- Fills the space between a knee servo's horn and the thigh wall that the horn drives.
- Datum: the horn's face, on the knee axis.
- Horn: 22 mm across, with an 8 mm pilot recess 2 mm deep and four M2 threads on a 16 mm circle.
- Thigh wall: inner face 3.6 mm from the datum, 1.5 mm thick though the tube's wall varies, with a 7.99 mm bore and the same screw circle.
- A cap outside the wall has a 7.95 mm spigot, 3.4 mm long, that reaches inward through the bore.
- Four M2 screws run from the cap to the horn and clamp everything between.
- Torque: 3.63 N m at stall, in both directions.
- Wall and horn must stay concentric.
- Needed: 6 a year.

This is a disc that has to centre on both sides, so I turn it from 6061-T6 bar. It is 22 mm across, to bear on the whole horn, and 3.6 mm thick to fill the gap.

A spigot of 7.95 mm diameter and 1.5 mm length enters the horn's recess and stays 0.5 off its floor. On the other side an 8 mm pilot receives the cap's spigot. That spigot comes 3.4 - 1.5 = 1.9 mm past the wall, and the pilot is 2.4 deep. The spare 0.5 mm matters: with a thin tube wall the spigot would otherwise touch bottom before the wall was clamped.

Four 2.2 mm holes on the 16 mm circle pass the screws. At stall each would carry 3630 / (4 x 8) = 113 N if friction gave nothing. A 3.5 mm hole runs through the middle. The second side is bored after turning the piece round, and the screw holes are drilled in a jig.

The part in build123d (millimetres):

```python
"""Knee spacer."""

from build123d import *

INCH = 25.4
HORN_D = 22
HORN_H = 3.15
HORN_PCD = 16
PILOT_D = 8
PILOT_PLAY = 0.05
WALL = 1.9
THIN_WALL = 1.5
M2_CLEAR = 2.2
KEY_HOLE_D = 3.5
HUB_SPIGOT = 1.5
KNEE_PILOT_DEPTH = 2.4  # in the knee spacer; the cap's spigot stays off its floor, though the thigh's wall is thin
LEAD_IN = 0.3
SHANK_W = 1.75 * INCH
THIGH_W = 2.25 * INCH
KNEE_SPACER_H = THIGH_W / 2 - THIN_WALL - (SHANK_W / 2 - WALL) - HORN_H


def horn_circle(at):
    """The four screws of a horn; the first lies toward y."""
    return [at * Rot(0, 0, 90 * k) * Pos(0, HORN_PCD / 2) for k in range(4)]


def outline(points, mode=Mode.ADD):
    """A polygon whose corners may be given either way round."""
    area = sum(a[0] * b[1] - a[1] * b[0] for a, b in zip(points, points[1:] + points[:1]))
    return Polygon(*(points if area > 0 else points[::-1]), align=None, mode=mode)


def drill(places, diameter, depth, sink=None):
    with Locations(*places):
        if sink:
            CounterSinkHole(diameter / 2, sink / 2, depth, 90)
        else:
            Hole(diameter / 2, depth)


def turned(profile):
    """Revolves (radius, z) points about z."""
    with BuildSketch(Plane.XZ) as section:
        outline(profile)
    revolve(section.sketch, Axis.Z)


SPIGOT_R, KEY_R = (PILOT_D - PILOT_PLAY) / 2, KEY_HOLE_D / 2

r, c, h = HORN_D / 2, LEAD_IN, KNEE_SPACER_H
with BuildPart() as part:
    turned([(KEY_R, -HUB_SPIGOT), (SPIGOT_R - c, -HUB_SPIGOT), (SPIGOT_R, c - HUB_SPIGOT), (SPIGOT_R, 0), (r, 0), (r, h - c), (r - c, h), (KEY_R, h)])
    drill([Pos(0, 0, h)], PILOT_D, KNEE_PILOT_DEPTH)
    drill(horn_circle(Pos(0, 0, h)), M2_CLEAR, h)

result = part.part
```
